- Sits under a push button in a laptop's top cover, carries the button and keeps drips off the switch below.
- All heights are from the cover's underside, downward.
- The cover has a window 10.9 x 12.4 mm.
- The button is 10.5 x 12 mm. Its skirt ends at 0.2 mm. Three tabs reach from 0.2 to 1.1 mm and stand out 0.9 mm from its two 12 mm sides.
- A 2.4 mm stud under the button's middle reaches the switch plunger at 3.9 mm.
- Travel: 0.3 mm, by fingertip, and back.
- Room: 20 x 20 mm round the window.
- 60,000 a year.

The piece has to seal, bend by 0.3 mm and push the button back, so it is a small tray moulded in EPDM rubber of 50 Shore A. Its flange, 16.9 x 15.8 mm and 0.8 mm thick, is bonded to the cover's underside all round the window.

The inside is 13.5 x 12.4 mm. That leaves 0.6 mm beyond the tabs on each side, room for the remains of the button's moulding gate. The floor lies 1.1 mm down, so the button stands on it by its tabs alone. The skirt stays 0.9 mm above, and the 0.8 mm floor is free to bend between the tabs. The stud passes through a 2.2 mm hole, 0.2 mm smaller than itself, and the rubber grips it tight against water. The floor's underside is 2 mm above the plunger, so the boot never touches the switch.

The part in CadQuery (millimetres):

```python
"""Power boot."""

import cadquery as cq

PALM_UNDER = 30
PLAY = 0.2
TAB = 0.9
STUD = 2.4
POWER = (10.5, 12)
BUTTON_Z, BOOT_T, BOOT_FLANGE = PALM_UNDER - 0.2, 0.8, 1.7  # the tabs stand clear, so that no tolerance holds a switch down
GATE_ROOM = 0.6  # for a gate's vestige


def block(w, d, z, r):
    """A block with rounded corners, from the XY plane to z."""
    return cq.Workplane("XY").rect(w, d).extrude(z).edges("|Z").fillet(r)


def make_boot(w, d, studs):
    """A rubber tray of 50 Shore A under the palm rest: it carries the buttons level, grips their studs and keeps drips off the switches"""
    w, d, floor = w + 2 * (TAB + GATE_ROOM), d + 2 * PLAY, BUTTON_Z - TAB - PALM_UNDER
    stud_holes = cq.Workplane("XY").pushPoints(studs).circle((STUD - 0.2) / 2).extrude(floor - BOOT_T)
    return (
        block(w + 2 * BOOT_FLANGE, d + 2 * BOOT_FLANGE, -BOOT_T, 2)
        .union(block(w + 2 * BOOT_T, d + 2 * BOOT_T, floor - BOOT_T, 1.5))
        .cut(block(w, d, floor, 1))
        .cut(stud_holes)
    )


result = make_boot(*POWER, [(0, 0)])
```
